- Closes the service opening above a printer's mains and control electrics.
- Datum: the middle of the opening, which is 252 x 928 mm in a flat steel deck. x runs along the short side.
- The deck has eight M4 threads, at x ±136 mm and y ±150 and ±450 mm.
- Room on the deck: 152 mm each way in x. In y, a wall stands at +489 mm and a cable grommet begins at -487 mm.
- An earth lead with an M4 ring comes up at x = -92, y = -356 mm.
- The tallest unit below ends 37 mm under the deck's top.
- Someone may lean on the middle with 100 N.
- It is opened only for service, with a tool. Workshop dust, dry.
- 200 a year.

A flat sheet is all it takes. At 292 x 968 mm it laps the opening by 20 mm all round, which keeps dust out and puts the screws 10 mm from the long edges.

I use 1.2 mm DC01. A 100 N push in the middle of a 252 mm span sags it by about 3 mm, far from the units 37 mm below. Eight screws, 300 mm apart along each side, keep the edges down.

There is mains underneath and the lid is metal, so it must be earthed. Paint under the screws would make a poor contact. A ninth hole takes an earth stud of its own, where the lead arrives, and the coat is masked there.

The sheet is too large for the deburring drum. Its edges get a break of 0.3 mm by hand before powder coating, and the corners are rounded to 3 mm.

The part in CadQuery (millimetres):

```python
"""Deck lid. The middle of the opening lies at x = 152, y = 26 here, and the lid's underside on z = 0."""

import cadquery as cq

DECK_T = 1.2
EDGE_BREAK = 0.3
LID = (292, 968)
LID_AT = (152, 26)
LID_LAP = 20
LID_PITCH = 300
LID_EARTH = (60, -330)
CLEAR = {3: 3.4, 4: 4.5, 5: 5.5, 6: 6.6}

lid = (
    cq.Workplane("XY", origin=(*LID_AT, 0))
    .box(*LID, DECK_T, centered=(True, True, False))
    .edges("|Z")
    .fillet(3)
    .faces("<Z or >Z")
    .edges()
    .chamfer(EDGE_BREAK)
)

lid = (
    lid.faces(">Z")
    .workplane(origin=(*LID_AT, DECK_T))
    .rarray(LID[0] - LID_LAP, LID_PITCH, 2, 4)
    .hole(CLEAR[4])
    .faces(">Z")
    .workplane(origin=(0, 0, DECK_T))
    .pushPoints([LID_EARTH])
    .hole(CLEAR[4])
)

result = lid
```
